Two belt pulleys in a robot arm's roll drive turn together on one upright shaft, and pass 2.1 N m from the upper to the lower at peak. Heights count from the lower face of the lower bearing. Two 698 bearings (8 x 19 x 6 mm, inner ring 11.5 mm outside) stand at 0 to 6 and 13 to 19 mm, with a sleeve between; above them come a loose flange to 21.5, the lower pulley to 37.5 and the upper one to 49 mm. All have 8 mm bores, and both aluminium pulleys have keyways for a 2 mm key. The belts pull 216 N at 29.5 mm and 90 N, nearly the opposite way, at 44 mm. The stack must be clamped from above. 120 shafts a year run indoors.

C45 bar is turned to one nominal diameter with a head at the foot. The 10.5 mm head carries the lower bearing's inner ring and stays inside its 11.5 mm, so it can't rub on the outer ring.

Up to 19 mm the shaft is 8.008 mm, a light press in both bearings. Above that it drops to 7.98 mm, so flange and pulleys slide on. It ends at 48.5 mm, half a millimetre below the upper pulley's top: a washer under an M4 screw in the shaft's end then clamps the whole stack against the head.

One 20 mm key serves both pulleys. The torque gives 2,060/4 = 515 N at the shaft's surface; on the 8 mm of straight key in the upper pulley, 0.8 mm high, that is 80 N/mm², which its aluminium bears. Bending at the lower pulley is 90 x 14.5 = 1,300 N mm, or about 30 N/mm² at the keyway.

The model, in build123d:

```python
"""Idler shaft."""

import math
from functools import cache
from build123d import *

PITCH = {2.5: 0.45, 3: 0.5, 4: 0.7, 5: 0.8, 6: 1.0, 8: 1.25, 10: 1.5, 12: 1.75, 16: 2.0}
KEY_W = 2
KEY_SHAFT = 8
KEY_IN_SHAFT = 1.2
DRILL_POINT = 140
LEAD_IN = 0.5
JOURNAL_GRIP = 0.008
CUT = Mode.SUBTRACT
UNIT = {"x": Vector(1, 0, 0), "y": Vector(0, 1, 0), "z": Vector(0, 0, 1)}
CENTRE = ((0, 0),)


def slots(width, travel, at, angle=0):
    with BuildSketch() as s, Locations(*at):
        SlotCenterToCenter(travel, width, rotation=angle)
    return s.sketch


def outline(points, r=0):
    """A polygon, with its corners rounded if r is given."""
    turn = sum(a[0] * b[1] - b[0] * a[1] for a, b in zip(points, [*points[1:], points[0]]))
    with BuildSketch() as s:
        Polygon(*(points if turn > 0 else points[::-1]), align=None)
        if r:
            fillet(s.vertices(), r)
    return s.sketch


def plane_at(level, along):
    """Sketch plane across an axis; its coordinates are the two other axes in the order x, y, z."""
    return {"x": Plane.YZ.offset(level), "y": Plane.XZ.offset(-level), "z": Plane.XY.offset(level)}[along]


def pad(sketch, start, end, along="z", mode=Mode.ADD, taper=0):
    faces = (plane_at(start, along) * sketch).faces()
    way = UNIT[along] * math.copysign(1, end - start)
    extrude([f if f.normal_at().dot(way) > 0 else -f for f in faces], abs(end - start), taper=taper, mode=mode)


def pocket(sketch, start, end, along="z", taper=0):
    pad(sketch, start, end, along, CUT, taper)


def seat(level, at=(0, 0), along="z", way=1):
    """A place on a face, with its z axis along (way = 1) or against the axis."""
    return Location(Plane(plane_at(level, along).from_local_coords(at), z_dir=UNIT[along] * way))


def turned(profile, mode=Mode.ADD, places=(Location(),)):
    """A profile of (radius, height) points, revolved about the z axis of each place."""
    shape = Solid.revolve((Plane.XZ * outline(profile)).face(), 360, Axis.Z)
    add([shape.moved(place) for place in places], mode=mode)


def point_length(d):
    return d / 2 / math.tan(math.radians(DRILL_POINT / 2))


def tap_drill(m, pitch=None):
    return round((m - (pitch or PITCH[m])) * 20) / 20


def run_out(m):
    return 2 * PITCH[m]


def tapped(m, face, depth, at=CENTRE, along="z"):
    """A blind thread, drilled deeper than it is tapped."""
    r, deep = tap_drill(m) / 2, abs(depth) + run_out(m)
    turned([(0, 0), (m / 2, 0), (m / 2, abs(depth)), (r, abs(depth)), (r, deep), (0, deep + point_length(2 * r))], CUT, [seat(face, p, along, math.copysign(1, depth)) for p in at])


SEAT_Z = 10
TOOTH_L = 10
PULLEY_FLANGE = 1.5
WIDE_TOOTH_L = 16
PULLEY_NOSE = (11, 1)
IDLER_H = 22
IDLER_BEARINGS = (3, 16)
IDLER_BEARING = (8, 19, 6, 11.5)
IDLER_HEAD = (10.5, 2)
IDLER_KEY_L = 20
IDLER_THREAD = 8.5
SECOND_STAGE_Z = SEAT_Z + IDLER_H + PULLEY_NOSE[1] + PULLEY_FLANGE
FIRST_STAGE_Z = SECOND_STAGE_Z + WIDE_TOOTH_L + PULLEY_FLANGE
IDLER_SHAFT_Z = SEAT_Z + IDLER_BEARINGS[0]
IDLER_KEY_Z, IDLER_SHAFT_END = SECOND_STAGE_Z + 5 - IDLER_SHAFT_Z, FIRST_STAGE_Z + TOOTH_L - 0.5 - IDLER_SHAFT_Z
KEY_FLOOR = KEY_SHAFT / 2 - KEY_IN_SHAFT


def key_outline(start, long):
    return slots(KEY_W, long - KEY_W, [(0, start + long / 2)], 90)


def keyway(start, long):
    """In the +x side of an 8 mm shaft."""
    pocket(key_outline(start, long), KEY_FLOOR, KEY_SHAFT, "x")


def idler_shaft_profile():
    r, head, top = IDLER_BEARING[0] / 2, IDLER_HEAD, IDLER_SHAFT_END
    seat_end = IDLER_H - IDLER_BEARINGS[0]
    return [(head[0] / 2, -head[1]), (head[0] / 2, 0), (r + JOURNAL_GRIP / 2, 0), (r + JOURNAL_GRIP / 2, seat_end), (r - 0.01, seat_end + 1),
            (r - 0.01, top - LEAD_IN), (r - LEAD_IN, top)]


@cache
def make_idler_shaft():
    """z = 0 is the shoulder under the lower bearing."""
    profile = idler_shaft_profile()
    with BuildPart() as p:
        turned([(0, profile[0][1]), *profile, (0, profile[-1][1])])
        keyway(IDLER_KEY_Z, IDLER_KEY_L)
        tapped(4, IDLER_SHAFT_END, -IDLER_THREAD)
    return p.part


result = make_idler_shaft()
```
